Needed: 80 a year, two to each robot. A crank at the shoulder moves the forearm through a rod, and a pair of these parts joins the rod's pin to the crank. Sizes are from the crank's axis, x along the crank.

- Pin of 25 mm at x 400, y 0, gripping 80 mm over the pair.
- The crank is a 50 mm thick plate that ends at x 340, between y −44 and −20. Its upper edge rises from there to y 19 at x 235; at x 235 its lower edge is below y −75.
- The rod's eye has a radius of 42 mm and is 40 mm thick. At one end of travel the rod lies back over the crank, 26.5° above the x line.
- Rod force up to 39 kN at that end, shared by the pair.
- Dusty hall.

The rod folds back over the crank, so the thick plate cannot run out to the pin. Two thin plates on its faces can: the rod swings between them, in the 50 mm that the crank's own thickness sets. The pin's grip then leaves 15 mm for each.

Each plate laps the crank from x 235 to 340, which gives long welds along its end and lower edge. It ends in a 40 mm radius round the pin. The worst section is at the crank's end, where each plate is 73 mm wide. Half of 39 kN gives 16 MPa along it there and bends it with 634 N m, which adds 47 MPa.

S355 plate is laser-cut to the outline. The holes are reamed in line once both plates are welded on, because heat would move them apart.

The model, in OpenSCAD:

```openscad
// Crank fork.

$fn = 96;

CRANK_L = 400;

LUG_T = 15;
LUG_R = 40;
PIN_D = 25;

eps = 0.01;

module fork() {
    difference() {
        linear_extrude(LUG_T)
            hull() {
                polygon([[235, -48], [CRANK_L, 0], [235, 12]]);
                translate([CRANK_L, 0])
                    circle(LUG_R);
            }
        translate([CRANK_L, 0, -eps])
            cylinder(d = PIN_D, h = LUG_T + 2 * eps);
    }
}

fork();
```
